Each axis of a dispensing robot is pulled by a toothed belt, 15 mm wide, lying in a grooved jaw. Something has to press the belt into those grooves so that it has no play; with three axes that is 600 a year.

Datum: midway between the jaw's two M3 threads, which are 21 apart in a flat seat. The belt runs parallel to them, from 3.9 to 18.9 below. Its back stands 0.2 proud of the seat and must be squeezed flush. That back is 1.2 thick, of rubber with a modulus of roughly 5 MPa. The jaw is 31 long and ends 3.7 above the datum, where the carriage is screwed down onto it.

The carriage leaves 19 either side of the middle and 7.3 out from the seat, screw heads of 3 mm included. The slide's plate passes 21.3 below the datum. Drive force is 85 N at most, along the belt.

The squeeze loads this piece more than the drive does. Pressing 0.2 mm into a 1.2 mm back is a strain of 0.17; at 5 MPa, over 31 x 14.4 mm, that makes about 380 N. It acts 11.1 mm below the screws, so the plate bends like a short shelf.

In 3.04 mm stainless steel the section through the two holes sees 380 × 11.1/37 = 114 MPa, and the plate gives way by some 0.02 mm at its lower edge. At half the thickness the stress would be four times as high, beyond yield.

The outline is 31 x 21.6 mm, as long as the jaw. It reaches down over nearly the whole belt and stays 3 mm off the machine's plate. With screw heads it stands 6 mm out, inside the 7.3 mm allowed.

The top edge lies 3.3 mm above the datum, 0.4 mm below the carriage. The holes let the plate ride up 0.2 mm on its screws, which leaves 0.2 mm. With a gap of only 0.1 mm it could stand 0.1 mm proud of the jaw and keep the carriage off it.

It is a flat blank: laser-cut, its two 3.4 mm holes drilled, then tumbled to take off edges that could cut the belt. Stainless steel needs no coating.

CAD program (build123d, mm):

```python
"""Belt clamp. Squeezes the belt into the jaw; the origin lies between its screws, on the face towards the jaw. y runs down, to the slide's plate, and z away from the jaw."""

from build123d import *

CLEARANCE = {3: 3.4, 4: 4.5, 5: 5.5, 6: 6.6, 8: 9}  # ISO 273, medium
JAW_L = 31
JAW_W = (3, 25)
CLAMP_T, CLAMP_SCREWS, CLAMP_SCREW_W = 3.04, 21, 21.3


def rect(x0, x1, y0, y1, r=0, mode=Mode.ADD):
    with Locations(((x0 + x1) / 2, (y0 + y1) / 2)):
        if r:
            RectangleRounded(abs(x1 - x0), abs(y1 - y0), r, mode=mode)
        else:
            Rectangle(abs(x1 - x0), abs(y1 - y0), mode=mode)


with BuildPart() as clamp:
    with BuildSketch():
        rect(-JAW_L / 2, JAW_L / 2, CLAMP_SCREW_W - JAW_W[1] + 0.4, CLAMP_SCREW_W - JAW_W[0], 1.5)  # 0.4 below the carriage: the holes let it ride up 0.2
        with GridLocations(CLAMP_SCREWS, 0, 2, 1):
            Circle(CLEARANCE[3] / 2, mode=Mode.SUBTRACT)
    extrude(amount=CLAMP_T)

result = clamp.part
```
